A vacuum gripper for cartons has a shallow suction tray of 420 × 210 mm, open at the top, and this part closes it. Take x and y from the robot's tool axis; the tray's centre is at y 80. The tray has ten M5 threads 6 mm inside its edge (at x ±99, y −110, 15, 145 and 270, and at x 0, y −124 and 284), a seal 13.5 mm inside it, and two 18 mm supports at x 0, y 80 and 176. The arm's hollow column stands on top with a 50 mm pilot and four M8 screws on an 80 mm circle at ±30°, 150° and 210°, which reach 8 mm down. Also on top are two valves (M16 × 1.5) at x 24, y −104 and x −16, y −70, a vacuum switch (M10 × 1) at x −68, y −86, and two brackets (M5), one screwed down at x 65, y 90 and 200, the other at x −77 and −59, y −33. Inside, the pressure is 180 mbar below the air's. The gripper and its carton weigh up to 20 kg. Build 200 a year.

The lid must seal flat and hold threads for everything above it, at little weight. It is an 8 mm plate of 6061, laser-cut to the tray's outline with 14 mm corners.

The thickness comes from the threads. The column's M8 screws reach 8 mm down, and an M16 × 1.5 valve gets five turns. All are cut right through, so no nuts sit in the vacuum. Screws and fittings go in with threadlocker, which keeps air from leaking in along the threads.

Ten 5.5 mm holes follow the edge, outside the seal. A 50.5 mm hole lets the column's pilot and the air through. The column's foot is set on the lid with flange sealant, so no air leaks in between them.

Over the tray's room of about 174 × 384 mm, 180 mbar presses the lid down with 1.2 kN. The two supports and the rim carry that. A load of 20 kg at the tray's centre, 80 mm off the axis, makes 16 N m, or about 200 N on each of the two column screws nearest to it, besides 49 N of weight.

The part in FreeCAD (millimetres):

```python
"""Gripper lid."""

import math

import FreeCAD as App
import Part
from FreeCAD import Vector

CLEAR = {3: 3.4, 4: 4.5, 5: 5.5, 6: 6.6, 8: 9, 10: 11, 12: 13.5}
TOOL_CIRCLE = 80
TOOL_PILOT = 50
GRIP_L, GRIP_W, GRIP_R, GRIP_Y = 420, 210, 14, 80
LID_T = 8
LID_EDGE = 6
LID_SCREWS = [(s * (GRIP_W / 2 - LID_EDGE), GRIP_Y + y) for s in (-1, 1) for y in (-190, -65, 65, 190)] + [(0, GRIP_Y + s * (GRIP_L / 2 - LID_EDGE)) for s in (-1, 1)]
VENT_AT, HIGH_VENT_AT, SWITCH_AT = (24, -104), (-16, -70), (-68, -86)
GUARD_X = 86
GUARD_Y = 60
GUARD_L = 170
GUARD_SCREWS = [(GUARD_X - 21, GUARD_Y + y) for y in (30, GUARD_L - 30)]
MODULE_FOOT_SCREWS = [(-77, -33), (-59, -33)]


def polar(r, degrees, z=0):
    return Vector(r * math.cos(math.radians(degrees)), r * math.sin(math.radians(degrees)), z)


def drilled(shape, places, d, depth):
    return shape.cut([Part.makeCylinder(d / 2, depth, Vector(x, y, 0)) for x, y in places])


COLUMN_SCREWS = [tuple(polar(TOOL_CIRCLE / 2, a))[:2] for a in (-30, 30, 150, 210)]  # the column's four M8 screws

lid = Part.makeBox(GRIP_W, GRIP_L, LID_T, Vector(-GRIP_W / 2, GRIP_Y - GRIP_L / 2, 0))
lid = lid.makeFillet(GRIP_R, [e for e in lid.Edges if e.BoundBox.ZLength > LID_T / 2])
lid = drilled(lid, [(0, 0)], TOOL_PILOT + 0.5, LID_T)
lid = drilled(lid, COLUMN_SCREWS, 8, LID_T)
lid = drilled(lid, LID_SCREWS, CLEAR[5], LID_T)
lid = drilled(lid, GUARD_SCREWS + MODULE_FOOT_SCREWS, 5, LID_T)
lid = drilled(lid, [VENT_AT, HIGH_VENT_AT], 16, LID_T)
lid = drilled(lid, [SWITCH_AT], 10, LID_T)

result = lid
Part.show(result)
```
